Please design the loose half of a clamp that holds a stowage clip on a round drone arm.

The tube is 80 mm across, ground to +0/-0.1 mm, with a thin wall that mustn't be dented. Take the tube's axis as datum. The clip covers the other half of the tube and ends 0.5 mm short of the middle. Its ears reach 54 mm each side, with holes for M4 screws 49 mm from the axis and 8 mm either way along the tube. Nuts or heads will bear on your side. A casting begins 15.25 mm along the tube from the clamp's centre.

The clamp only has to stop the clip from turning or sliding when the stowed arm is jolted. It sees weather. 2000 a year.

A plain half shell with two ears does this. It spreads the grip evenly round a thin tube, where a narrow metal band would press a line into it.

Glass-filled nylon, moulded, gives the ears and the shell in one shot. Both are about 4 mm thick, so the part cools evenly. The mould parts at the ears' face and the shell draws straight out. All four 4.5 mm holes lie in that direction and are moulded in.

The bore is 79.94 mm, within the tube's own 79.9 to 80 mm, so the strap fits closely and grips as it is pulled down. The ears' face stands 0.5 mm off the middle. With the clip's own 0.5 mm that leaves a 1 mm gap, and the screws load the tube before the ears can meet.

The ears can't take an M4 screw's usual 3 N m. Two screws would then pull about 7500 N, 5.3 mm out from the shell, and bend the 29.5 x 4 mm ear to some 500 MPa, where damp glass-filled nylon breaks near 100. The 1 mm gap won't stop the screws in time, as the ears would break long before it closes. So read each nut's own drag on a torque driver as it runs on, and stop 0.3 N m above it, which gives 50 MPa. The four screws still press the halves together with 1500 N, and at a friction of 0.2 that holds about 600 N along the tube.

This bending peaks in the corner where each ear meets the shell, and glass-filled nylon cracks easily from a sharp corner. A 1 mm radius eases it, and ends 0.3 mm short of the corners of an M4 nut.

At 29.5 mm wide, the strap stays 0.5 mm clear of the casting.

The part in CadQuery (millimetres):

```python
"""Clip strap."""

import cadquery as cq

CLEAR = {3: 3.4, 4: 4.5, 5: 5.5, 6: 6.6, 8: 9, 10: 11}  # clearance holes
DRAFT = 1
TUBE_D = 80
CLIP_X = (-153, -123.5)
CLIP_SPLIT = 0.5
CLIP_BORE = TUBE_D - 0.06  # grips the tube as its screws close the split
CLIP_EAR_T, CLIP_EAR_Z, CLIP_SCREW_Z, CLIP_SCREW_PITCH = 4, 54, 49, 16  # the ears bear 0.3 N m on each screw, above its nut's drag
CLIP_EAR_BLEND = 1  # where the ears' bending peaks; it ends short of an M4 nut

width, r = CLIP_X[1] - CLIP_X[0], CLIP_BORE / 2
ear_top = CLIP_SPLIT + CLIP_EAR_T

outline = (
    cq.Workplane("XY", origin=(0, 0, CLIP_SPLIT))
    .placeSketch(cq.Sketch().rect(width, 2 * CLIP_EAR_Z).vertices().fillet(3))
    .extrude(TUBE_D * 0.6, taper=DRAFT)
)
bore = cq.Workplane("YZ", origin=(-width, 0, 0)).circle(r).extrude(2 * width)

strap = (
    cq.Workplane("YZ", origin=(-width, 0, 0))
    .circle(r + CLIP_EAR_T)
    .extrude(2 * width)
    .center(0, CLIP_SPLIT + CLIP_EAR_T / 2)
    .rect(2 * (CLIP_EAR_Z + 1), CLIP_EAR_T)
    .extrude(2 * width)
    .edges("|X")
    .edges(cq.selectors.BoxSelector((-1, -CLIP_EAR_Z, ear_top - 0.1), (1, CLIP_EAR_Z, ear_top + 0.1)))
    .fillet(CLIP_EAR_BLEND)
    .cut(bore)
    .intersect(outline)
    .copyWorkplane(cq.Workplane("XY", origin=(0, 0, ear_top)))
    .rarray(CLIP_SCREW_PITCH, 2 * CLIP_SCREW_Z, 2, 2)
    .hole(CLEAR[4])
)

result = strap
```
